When power fails, a Ø6 pin shoots in radially beside a robot wrist's motor shaft and must catch a wheel there, even at speed, which is up to 3000 rpm, or 180°/s at the joint; 300 wheels are needed a year. The wheel turns freely on the Ø25 shaft and is gripped between two friction discs, Ø25 to Ø31, pressed together with 85 N, so that it slips at about 0.7 N m and spares the 100:1 reducer. The pin weighs 5 g, and a 2 W solenoid draws it back against its spring. Its tip travels from 21.6 to 16.6 mm from the axis, its fixed guide ends at 22 mm, and the joint may sag by no more than 1° before it is caught.

Catching a spinning wheel is a blow, and slipping is wear, so I cut it from 450 HB wear steel. It comes hard, needs no heat treatment, and a laser cuts the outline.

Four lobes, 4 mm wide, reach out to Ø42, 1 mm short of the pin's guide. From one gap to the next is 90° of the motor, or 0.9° at the joint; with three lobes it would be 1.2°, which is too much. The core is Ø31, like the friction discs, and stays 1.1 mm clear of the pin's tip. Beside the pin about 7.6 mm is free on either side at its tip, which gives it time to drop in at full speed. To bite, it must drop about 1 mm, past its own chamfer and the lobes' corners, which are rounded by only 0.3 mm, while the wheel turns about 61°. At 3000 rpm that is 3.4 ms, and the spring needs 2 × 0.005 × 0.001 / 0.0034² = 0.87 N. Six lobes, 6 mm wide with 1.5 mm corners, would leave it 24°, or 1.33 ms, to drop 2 mm. That takes 2 × 0.005 × 0.002 / 0.00133² = 11 N, far more than a 2 W solenoid draws back over 5 mm, and with a 1 N spring the pin would skip over the lobes above about 900 rpm. Here 1 N bites up to about 3200 rpm. I ask the solenoid's designer for a spring that still pushes with 1 N where the pin meets the lobes, and for a coil that draws it back, if need be with a short pulse above its 2 W. The lobes' roots have 1 mm radii.

At 0.7 N m a lobe takes about 0.7 / 0.017 = 41 N, which 3.6 mm of thickness carries easily.

The bore is milled to 25.2 mm, free on the shaft. Both faces are ground flat, because they are the friction faces that set the slipping torque.

The model, in CadQuery:

```python
"""Small brake star."""

import math
import cadquery as cq

STAR_T = 3.6
STAR_LOBES = 4  # 90 degrees of the motor from gap to gap, 0.9 at the joint
PIN_STROKE = 5

journal = 25  # rotor shaft
star_d = 42
star_bore = journal + 0.2

stock = 0
face_stock = 0

r = star_d / 2
hub_r = r - PIN_STROKE - 0.5
height = STAR_T + 2 * face_stock
base = cq.Workplane("XY", origin=(0, 0, -face_stock))

# slim, with sharp corners: the pin has time to bite at full speed
lobes = (
    base.polarArray(r - 4, 180 / STAR_LOBES, 360, STAR_LOBES)
    .rect(8, 4)
    .extrude(height)
    .edges("|Z")
    .fillet(0.3)
)


def at_lobe_root(edge):
    c = edge.Center()
    return abs(math.hypot(c.x, c.y) - hub_r) < 0.01 and abs(c.y) > 0.01


star = (
    base.circle(hub_r)
    .extrude(height)
    .union(lobes)
    .edges("|Z")
    .filter(at_lobe_root)
    .fillet(1)
    .cut(base.circle(star_bore / 2 - stock).extrude(height))
)

result = star
```
